The mechanism box of a pole-mounted circuit breaker hangs in front of the tank's lid on four bosses, 6,000 a year, outdoors in rain. Measured from the outer face of the lid's 4.76 mm front plate, which has no hole here and must stay tight, the back of the box lies 28 mm out, just clear of a flange that projects 26 mm; an M8 bolt comes through a 9 mm hole in the box's 1.9 mm sheet and reaches 20 mm into the boss, clamping the sheet under a spacer 20 mm across. A 400 N pull on the outermost hook-stick ring, together with the latch's 126 N·m, loads the free end of the worst-placed boss sideways with about 0.5 kN.

The boss is a distance piece and a nut in one, reached only from the front. It is turned from 20 mm mild steel bar, which welds readily to the lid, and is 28 mm long, so that the box clears the flange by 2 mm.

Its diameter equals that of the spacer on the other side of the sheet. The thin back of the box is then squeezed between two like faces and isn't dished by the bolt.

The M8 hole runs through the boss and ends against the undrilled lid plate, so it opens no way into the tank. It is tapped after welding, when heat can no longer distort the thread. The bolt's 20 mm of engagement is 2.5 diameters.

Side load is light work for this section: 0.5 kN × 28 mm = 14 N·m at the weld, on 765 mm³, is about 18 MPa. Both ends have a 0.5 mm chamfer.

The model, in build123d:

```python
"""Box boss."""

from build123d import *

TANK_Y = 272
BOX_BACK = -300


def outline(points, plane=Plane.XY):
    """A closed outline through (u, v) or (u, v, corner radius)."""
    with BuildSketch(plane) as sketch:
        with BuildLine():
            Polyline(*[p[:2] for p in points], close=True)
        make_face()
        for u, v, radius in (p for p in points if len(p) == 3):
            fillet(sketch.vertices().sort_by_distance((u, v, 0))[0], radius)
    return sketch.sketch


def steps(z, *lengths):
    """The half section of a shaft that starts at z, from (diameter, z at which it ends), with both ends chamfered."""
    points, edge = [(0, z)], 0.5
    for d, end, *radius in lengths:
        points += [(d / 2, z, *radius), (d / 2, end, *radius)]
        z = end
    (r0, z0), (r1, z1) = points[1], points[-1]
    return outline([points[0], (r0 - edge, z0), (r0, z0 + edge), *points[2:-1], (r1, z1 - edge), (r1 - edge, z1), (0, z1)], Plane.XZ)


length = -TANK_Y - BOX_BACK
with BuildPart() as boss:
    revolve(steps(0, (20, length)), Axis.Z)
    Hole(4)  # tapped M8

result = boss.part
```
